A folding drone arm is held up by a cross pin that lies over the arm's forked tail, and 800 of these pins are needed a year. The pin slides 6 mm sideways in two slots, 5.2 mm high, in a bracket whose cheeks are 17 mm apart inside and 29 mm over their outer faces; it passes through a 5.1 mm eye in a sprung plunger midway, and the tail's two lugs, centred 6.5 mm either side of the middle, leave 5.1 mm under the slots' roof. It carries the weight of the arm, about 25 N shared by the lugs and three times that in a hard landing, gets wet with dew, and must take a finger knob on each end without the knobs ever gripping the bracket.

The space between lug and slot roof is 5.1 mm, so a 5 mm pin leaves 0.1 mm of play. Bright 303 stainless bar comes at that size. It resists dew and needs only cutting off, chamfering and tapping on the lathe.

The length is 29.6 mm, 0.6 mm more than the bracket. The knobs tighten against the pin's ends and stay clear of the cheeks, so the pin always slides. Each end has a blind M3 thread 7 mm deep in a 9 mm core hole, which leaves 11.6 mm solid in the middle.

In a hard landing half the load, 37.5 N, acts about 5 mm from the middle of a cheek. On the threaded section that gives about 18 MPa, so strength doesn't set the diameter. Chamfers of 0.3 mm lead the pin through slots and eye.

The model, in FreeCAD:

```python
"""Lock pin."""

import FreeCAD as App
import Part
from FreeCAD import Vector

M3 = 3
M3_CORE = 2.5
TAP_DEPTH, CORE_DEPTH = 7, 9  # blind M3 holes
PIN_D = 5
BRACKET_W = 29
PIN_CHAMFER = 0.3
LOCK_PIN_L = BRACKET_W + 0.6


def bore(part, d, depth, start, direction):
    """A hole into the part from start, along direction."""
    return part.cut(Part.makeCylinder(d / 2, depth, start, direction))


def blind_m3(part, start, direction):
    part = bore(part, M3, TAP_DEPTH, start, direction)
    return bore(part, M3_CORE, CORE_DEPTH, start, direction)


pin = Part.makeCylinder(PIN_D / 2, LOCK_PIN_L, Vector(0, 0, -LOCK_PIN_L))
pin = pin.makeChamfer(PIN_CHAMFER, [e for e in pin.Edges if isinstance(e.Curve, Part.Circle)])
pin = blind_m3(pin, Vector(0, 0, 0), Vector(0, 0, -1))
pin = blind_m3(pin, Vector(0, 0, -LOCK_PIN_L), Vector(0, 0, 1))

result = pin.removeSplitter()
Part.show(result)
```
